- Carries the holding brake of a vertical lifting screw, below the belt drive that turns the screw.
- Datum: the screw's axis.
- Above: three M5 pillars with their lower ends level, on a 132 mm circle at 0°, 120° and 240°. The belt guard's underside is 6 mm higher than these ends, and covers the screws of the brake.
- Below: a round brake, 87 mm in diameter and 1.1 kg, with three M4 threads on a 72 mm circle at 60°, 180° and 300°.
- The brake's 24 mm hub is fixed to the screw first. This part and the brake then come up over it together.
- Brake torque: 4 N m in either direction.
- Indoor use. 10 a year.

Everything here lies in one plane, so a laser-cut disc of 4 mm S355, zinc-plated, does the job without bending or milling.

The loads are small. A torque of 4 N m puts 4 / 0.036 / 3 = 37 N on each brake screw and 4 / 0.066 / 3 = 20 N on each pillar.

The disc is 148 mm across, which leaves 8 mm from the centre of each pillar hole to the edge. The centre hole is 28 mm, so the plate passes over the 24 mm hub with 2 mm to spare all round.

The holes are plain: 4.5 mm for the brake's screws and 5.5 mm for those of the pillars. The play at the pillars also lets the brake settle on its hub before the plate is tightened.

CAD program (OpenSCAD, mm):

```openscad
// Brake plate.

$fn = 96;

M4_CLEAR = 4.5;
M5_CLEAR = 5.5;
BRAKE_PCD = 72;
BRAKE_HUB_D = 24;
BRAKE_PILLAR_PCD = 132;
BRAKE_PLATE_T = 4;
eps = 0.01;

module drill(d, depth) {
    translate([0, 0, -eps])
        cylinder(d = d, h = depth + 2 * eps);
}

// Places its children evenly around a pitch circle of diameter d
module polar(d, count, start = 0) {
    for (k = [0 : count - 1])
        rotate([0, 0, start + 360 * k / count])
            translate([d / 2, 0, 0])
                children();
}

// Holds the screw's brake under the belt guard
module brake_plate() {
    difference() {
        cylinder(d = BRAKE_PILLAR_PCD + 16, h = BRAKE_PLATE_T, $fn = 192);
        drill(BRAKE_HUB_D + 4, BRAKE_PLATE_T);
        polar(BRAKE_PCD, 3, 60) drill(M4_CLEAR, BRAKE_PLATE_T);
        polar(BRAKE_PILLAR_PCD, 3) drill(M5_CLEAR, BRAKE_PLATE_T);
    }
}

brake_plate();
```
